A tracked robot module, built 600 times a year for indoor matches with steps, needs an outer wall that takes side knocks and its part of a 1,030 N shock. Measured in mm from the middle axle and below the top edge, 9.5 mm axles pass at (-351.5, 68.6), (±228.6, 94.7) and (0, 98.7), with one sliding over (343 to 361, 68.6); 1/4 in cross-member screws come at (-355.6/-50.8/203.2/355.6, 12.9), (-304.8, 89.2), (101.6/152.4, 107.2), (304.8, 95.5) and (±405.2, 37.3). A flanged 28.575 mm bearing sits at (-113.7, 79.5) with its flange inside, a key must reach gearbox screws 38.6 mm either side of it at depth 97.8, a tensioner between the last two axles is turned through the wall, accessories use 1/4 in screws at 50.8 mm and #10 at 25.4 mm pitch, a bumper takes 1/4 in screws at (±389.5/±405.2, 16.5), and pulleys turn 16.9 mm from the inner face.

This wall meets other robots, so I want no flange on its outside to catch. It is a channel of 3.175 mm 5052-H32, laser-cut, with both flanges bent inward. They reach 14.8 mm past the inner face and leave 2 mm to the pulleys.

The top flange runs the full 825.5 mm. The lower one is 457 mm long, because beyond it the edge rises toward each end to clear steps. There the slope winds out into the bend and ends in a radius, so no sharp notch is left to start a crack.

The bearing seat is cut small by laser and then routed to 28.6 mm, a slip fit, with a lead-in on the inside, where the bearing enters. Two 9.5 mm holes let the key through to the gearbox screws. The sliding axle has a level slot, and a slanted one opens on the tensioner. Holes for accessories follow the top edge, with two more near each upper corner for a bumper.

The model, in build123d:

```python
"""Outer plate. A channel: both flanges turn toward the belt. The hex bearing is a slip fit in its seat, with its flange inside.
x runs from the middle axle, y is negative below the top edge, and z runs inward from the outer face."""

from math import cos, degrees, dist, radians, sin, sqrt
from build123d import *

SHEET, BEND_R, BEND_K = 3.175, 3.175, 0.38
PLATE_L = 825.5
PLATE_H = 124.5
FLANGE_W, FOOT_L = 18, 457.2
NO_10_HOLE_D, FLANGE_PITCH = 5.1, 25.4  # a free fit for a #10 screw
FLANGE_HOLE_IN = 12.2
OUTER_TOP_HOLES = 32
FOOT_HOLES = 18
CORNER_R, TIP_R, KNEE_R = 3, 2, 6
NOTCH_W, NOTCH_LEVEL, NOSE_LEVEL = 27, -29, -68.5
KNEE = (355.6, -94.5)
RAMP_END_X = 243  # from here the ramp runs on into the lower bend
RAMP_CORNER_R = 1.6  # where the ramp meets the lower flange
SCREW_HOLE_D, AXLE_HOLE_D, KEY_HOLE_D = 6.6, 9.8, 9.5
STATION_PITCH = 50.8
STATIONS = 15
ROW_1 = -12.9
WRENCH_SLOT_AT, WRENCH_SLOT_L, WRENCH_SLOT_W, WRENCH_SLOT_ANGLE = (274.5, -63.7), 68.5, 9.5, 102
BUMPER_HOLES_X, BUMPER_LEVEL = (389.5, 405.2), -16.5
NOSE_STANDOFF = (405.2, -37.3)
UPPER_STANDOFF_STATIONS = (0, 6, 11, 14)
LOWER_STANDOFFS = [(-304.8, -89.2), (101.6, -107.2), (152.4, -107.2), (304.8, -95.5)]
INPUT_LEVEL = -79.5
INPUT_SEAT_D = 28.6
GEARBOX_SCREWS = [(31.7, -9), (38.6, -97.8)]
COLUMN_X = 38.8
COLUMN_LEVELS = (-26, -51.4, -76.8)
END_LEVEL, ROAD_LEVEL, CENTRE_DROP = -68.6, -94.7, 4
DRIVE_X, ROAD_X, TENSION_SLOT_X = -351.5, 228.6, (343, 361)
BELT_PITCH = 12.7
BELT_TEETH = 131
PULLEY_TEETH = 20
EDGE = 0.3
CHAIN_PITCH = 9.525
CHAIN_LINKS = 72
CHAIN_SLACK = 0.1  # the chain has no tensioner: the centres are this much closer than the chain asks, and a new chain sags by 2% of its span
SPROCKET_TEETH = 22
BEND_OUT, NEUTRAL_R = BEND_R + SHEET, BEND_R + BEND_K * SHEET
RAMP_IN_BEND = (RAMP_END_X - FOOT_L / 2) * (KNEE[1] + PLATE_H - BEND_OUT) / (KNEE[0] - RAMP_END_X)
CHAIN_RUN = (CHAIN_LINKS - SPROCKET_TEETH) // 2
INPUT_X = DRIVE_X + sqrt((CHAIN_RUN * CHAIN_PITCH - CHAIN_SLACK) ** 2 - (INPUT_LEVEL - END_LEVEL) ** 2)
A1, A2, A3, A4 = (DRIVE_X, END_LEVEL), (-ROAD_X, ROAD_LEVEL), (0, ROAD_LEVEL - CENTRE_DROP), (ROAD_X, ROAD_LEVEL)
INPUT = (INPUT_X, INPUT_LEVEL)
REST = (BELT_TEETH - PULLEY_TEETH) * BELT_PITCH - dist(A1, A2) - dist(A2, A3) - dist(A3, A4) - (ROAD_X - DRIVE_X)
A5 = (ROAD_X + (REST**2 - (END_LEVEL - ROAD_LEVEL) ** 2) / (2 * REST), END_LEVEL)
AXLES = [A1, A2, A3, A4, A5]
STATION_X = [(k - STATIONS // 2) * STATION_PITCH for k in range(STATIONS)]
STANDOFFS = [(STATION_X[k], ROW_1) for k in UPPER_STANDOFF_STATIONS] + LOWER_STANDOFFS + [(s * NOSE_STANDOFF[0], NOSE_STANDOFF[1]) for s in (-1, 1)]


def polar(centre, radius, angle):
    return centre[0] + radius * cos(radians(angle)), centre[1] + radius * sin(radians(angle))


def web_corners(notched):
    """The right half of a plate's web, from the top bend to the lower one: (x, level, corner radius)."""
    nose = PLATE_L / 2
    top = [(nose - NOTCH_W, -BEND_OUT, 0), (nose - NOTCH_W, NOTCH_LEVEL, TIP_R), (nose, NOTCH_LEVEL, CORNER_R)] if notched else [(nose, -BEND_OUT, 0)]
    return top + [(nose, NOSE_LEVEL, CORNER_R), (*KNEE, KNEE_R), (RAMP_END_X, BEND_OUT - PLATE_H, 0)]


def beside_input(x, level, d):
    return [(INPUT_X + s * x, level, d) for s in (-1, 1)]


def shared_holes():
    """(x, level, diameter) of the holes for the cross-members' screws and the four fixed axles."""
    return [(*at, SCREW_HOLE_D) for at in STANDOFFS] + [(*at, AXLE_HOLE_D) for at in AXLES[:4]]


def outer_holes():
    return (shared_holes() + beside_input(COLUMN_X, COLUMN_LEVELS[0], KEY_HOLE_D)
            # A key retightens the lower gearbox screws through these two, and the upper ones from above, inside the top flange
            + beside_input(*GEARBOX_SCREWS[1], KEY_HOLE_D)
            + [(x, ROW_1, SCREW_HOLE_D) for k, x in enumerate(STATION_X) if k not in UPPER_STANDOFF_STATIONS]
            + [(s * x, BUMPER_LEVEL, SCREW_HOLE_D) for s in (-1, 1) for x in BUMPER_HOLES_X])


SLOTS = [((sum(TENSION_SLOT_X) / 2, END_LEVEL), TENSION_SLOT_X[1] - TENSION_SLOT_X[0] + AXLE_HOLE_D, AXLE_HOLE_D, 0),
         (WRENCH_SLOT_AT, WRENCH_SLOT_L, WRENCH_SLOT_W, WRENCH_SLOT_ANGLE)]


def rounded_polygon(corners):
    with BuildSketch() as face:
        Polygon(*[corner[:2] for corner in corners], align=None)
        for x, y, r in corners:
            if r:
                fillet(face.vertices().sort_by_distance((x, y, 0))[0], r)
    return face.sketch


def web_sketch(notched, holes):
    right = web_corners(notched)
    outline = rounded_polygon([(-x, y, r) for x, y, r in right] + right[::-1])
    with BuildSketch() as web:
        add(outline)
        for d in sorted({hole[2] for hole in holes}):
            with Locations(*[hole[:2] for hole in holes if hole[2] == d]):
                Circle(d / 2, mode=Mode.SUBTRACT)
        for centre, length, width, angle in SLOTS:
            with Locations(centre):
                SlotOverall(length, width, rotation=angle, mode=Mode.SUBTRACT)
    return web.sketch


def bend_section():
    with BuildSketch() as section:
        with Locations((0, BEND_OUT)):
            Circle(BEND_OUT)
            Circle(BEND_R, mode=Mode.SUBTRACT)
        Rectangle(BEND_OUT, BEND_OUT, align=Align.MIN, mode=Mode.INTERSECT)
    return section.sketch


def flange(length, holes, corner_r):
    """A bend and its flange with a row of holes: it leaves the web (z = 0 to SHEET) at y = 0 and turns up to +z."""
    bend = bend_section()
    with BuildPart() as part:
        with BuildSketch(Plane.YZ):
            add(bend)
            with Locations((BEND_R, BEND_OUT)):
                Rectangle(SHEET, FLANGE_W - BEND_OUT, align=Align.MIN)
        extrude(amount=length / 2, both=True)
        fillet(part.edges().filter_by(Axis.Y).group_by(Axis.Z)[-1], corner_r)
        with BuildSketch(Plane.XZ):
            with Locations((0, FLANGE_HOLE_IN)), GridLocations(FLANGE_PITCH, 0, holes, 1):
                Circle(NO_10_HOLE_D / 2)
        extrude(amount=-BEND_OUT, mode=Mode.SUBTRACT)
    return part.part


def foot_flange():
    """The lower flange. At each end the ramp's edge winds on into the bend, and meets the flange's end in a radius."""
    straight, bend, steps = flange(FOOT_L, FOOT_HOLES, CORNER_R), Plane.YZ.offset(FOOT_L / 2) * bend_section(), 4
    run, twist = RAMP_END_X - FOOT_L / 2, degrees(RAMP_IN_BEND / NEUTRAL_R)
    with BuildPart() as tail:
        extrude(bend, amount=run)
        for k in range(steps + 1):
            with BuildSketch(Plane.YZ.offset(RAMP_END_X - run * k / steps)):
                with Locations(Location((0, BEND_OUT), twist * k / steps)):
                    Rectangle(2 * BEND_OUT, 2 * BEND_OUT, align=(Align.MIN, Align.MAX))
        loft(mode=Mode.SUBTRACT)
        mirror(about=Plane.YZ)
    corner = polar((0, BEND_OUT), BEND_R + SHEET / 2, twist - 90)
    with BuildPart() as part:
        add([straight, tail.part])
        fillet([part.edges().sort_by_distance((s * FOOT_L / 2, *corner))[0] for s in (-1, 1)], RAMP_CORNER_R)
    return part.part


top = flange(PLATE_L, OUTER_TOP_HOLES, TIP_R)
foot = foot_flange()
web = web_sketch(False, outer_holes())
with BuildPart() as part:
    extrude(web, amount=SHEET, dir=(0, 0, 1))
    with Locations((*INPUT, SHEET)):
        CounterSinkHole(INPUT_SEAT_D / 2, INPUT_SEAT_D / 2 + EDGE, counter_sink_angle=90)
    add(Location((0, -BEND_OUT, 0)) * top)
    add(Location((0, BEND_OUT - PLATE_H, 0), (0, 0, 180)) * foot)

result = part.part
```
